When a robot's base axis overruns, this part strikes a buffer and passes the blow into the gearbox flange that carries it. The flange is 325 mm across, with a raised middle of 280. About the part's centre line it offers M12 screw places at ±11.25° and ±33.75°, and holes for 12 mm pins at ±22.5°, all on a 304 mm circle. A buffer comes from either side with 55 kN at radius 182, its axis 10 mm off the flange; its face stops parallel to the ray at ±36°, 40 mm inside it. There is room to radius 205 and 35 mm off the flange. Each robot has one, 150 in a year.

Screws alone would slip. Four M12 clamp with roughly 40 kN each, and at a friction of 0.15 they hold about 24 kN against 55. Two hardened pins therefore carry the blow, though not evenly. One stands in a slot that gives way along the line through both, so the pin in the round hole alone takes 55 × cos 36° = 44.5 kN that way. When the buffer strikes on that pin's side, 32.3 kN of outward push and 16.2 kN from twist also load it across the line, which makes 66 kN in all. Across 12 mm that is 584 MPa in shear, before friction helps; a hardened pin stands 700 or more.

The plate is 20 mm S355, laser cut. The harder loaded pin then bears 66,000 / (12 × 20) = 275 MPa on it, and the buffer's axis meets the middle of its thickness. Beside that pin's hole only 4.5 and 5.5 mm of plate are left, and a full blow brings them close to the yield of 345 MPa, so check the hole for stretch after a crash.

One pin hole is reamed round. The other is a slot, 1 mm longer than the pin and pointing at the first, so the pitch of the holes needn't match exactly while twist is still resisted.

Tails reach ±40° to hold the outer screws. The striking part in the middle extends to radius 200, with flanks cut to meet each buffer squarely. The inner edge, at radius 140.5, clears the raised middle by 0.5.

The model, in CadQuery:

```python
"""Stop dog."""

import math
import cadquery as cq

CLEARANCE = {3: 3.4, 4: 4.5, 5: 5.5, 6: 6.6, 8: 9, 10: 11, 12: 13.5, 16: 17.5, 20: 22}
BIG_D, BIG_BODY, BIG_PCD, BIG_COUNT, BIG_M = 325, 280, 304, 16, 12


def polar(radius, angle):
    return radius * math.cos(math.radians(angle)), radius * math.sin(math.radians(angle))


def circle_of(pcd, angles):
    """Places on a bolt circle; a count spaces them evenly, half a step off x."""
    if isinstance(angles, int):
        angles = [(k + 0.5) * 360 / angles for k in range(angles)]
    return [polar(pcd / 2, a) for a in angles]


CRASH_L = 80
CRASH_ANGLE = 19
NOSE_R = 165
NOSE_W = 35
DOG_T, DOG_ANGLE, DOG_TAIL = 20, 55, 40  # thickness; angles from the dog's middle to that of the piece that carries the buffers, when one strikes, and to the ends of the dog's tails
DOG_HOLES = sorted(circle_of(BIG_PCD, BIG_COUNT))[-4:]
DOG_PIN, DOG_SLOT = circle_of(BIG_PCD, (-22.5, 22.5))
DOG_PIN_D = 12


def fan(angle, beside):
    """A wedge about +x, whose flanks lie so far outside the rays at that angle."""
    c, s = polar(1, angle)
    flank = [(r * c - beside * s, r * s + beside * c) for r in (100, 500)]
    return [(x, -y) for x, y in flank] + flank[::-1]


def sector(flanks, radius):
    """The part of a ring round the reducer's body that lies between the flanks."""
    ring = cq.Workplane("XY").circle(radius).circle(BIG_BODY / 2 + 0.5).extrude(DOG_T)
    return ring.intersect(cq.Workplane("XY").polyline(flanks).close().extrude(DOG_T))


nose = sector(fan(DOG_ANGLE - CRASH_ANGLE, -CRASH_L / 2), NOSE_R + NOSE_W)
tails = sector(fan(DOG_TAIL, 0), BIG_D / 2)

screws = cq.Workplane("XY").pushPoints(DOG_HOLES).circle(CLEARANCE[BIG_M] / 2).extrude(DOG_T)
pin = cq.Workplane("XY").center(*DOG_PIN).circle(DOG_PIN_D / 2).extrude(DOG_T)
# A dowel that only clocks its piece stands in a slot, which points at the dowel or spigot that centres it
slot = cq.Workplane("XY").center(*DOG_SLOT).slot2D(DOG_PIN_D + 1, DOG_PIN_D, 90).extrude(DOG_T)

result = nose.union(tails).cut(screws).cut(pin).cut(slot)
```
